A derailleur clamp bored to 31.8 mm must also grip a 28.6 mm seat tube. Design the liner that makes up the difference; one goes in each half of the clamp, so we need 300,000 a year.

The halves are 14 to 16 mm high and stand 2 mm apart when tight. Each has a blind hole, 2.0 mm in diameter and 1.4 mm deep, in the middle of its bore at mid-height, pointing straight out from the tube's axis. The liner must stay in its half while the clamp is open, yet pull out by hand tools when the larger tube is used.

The clamp bolt pulls 5 kN round the tube. Expect rain, salt and a painted tube that must not be scratched.

The two diameters fix the wall at (31.8 - 28.6) / 2 = 1.6 mm. An even wall that thin suits injection moulding, and glass-filled nylon, PA6-GF30, does not corrode against the tube.

I make it 14 mm high, to stay inside the clamp's lowest edge. The pressure on the tube is then about 5,000 / (14.3 × 14) = 25 MPa, which the material carries.

Each liner covers 168 degrees. Two of them leave about 3 mm between their ends, so they do not butt together before the clamp has gripped.

A 2.1 mm peg presses into the 2.0 mm hole and holds without glue, so it can be pulled out again. It is 1.3 mm long, 0.1 mm short of the hole's depth, so the liner seats on the bore and not on its peg. A 0.2 mm chamfer starts it.

CAD program (CadQuery, mm):

```python
"""Shim."""

import cadquery as cq

TUBE_D, SMALL_TUBE_D = 31.8, 28.6
SHIM_H = 14
SHIM_ARC = 168
PEG_D = 2
PEG_TIGHT = 0.1
PEG_L = 1.3

peg = (
    cq.Workplane("YZ", origin=(TUBE_D / 2 - 1, 0, 0))
    .circle((PEG_D + PEG_TIGHT) / 2)
    .extrude(1 + PEG_L)
    .faces(">X")
    .edges()
    .chamfer(0.2)
)

shim = (
    cq.Workplane("XZ")
    .moveTo((TUBE_D + SMALL_TUBE_D) / 4, 0)
    .rect((TUBE_D - SMALL_TUBE_D) / 2, SHIM_H)
    .revolve(SHIM_ARC, (0, 0, 0), (0, 1, 0))
    .rotate((0, 0, 0), (0, 0, 1), -SHIM_ARC / 2)
    .union(peg)
)

result = shim
```
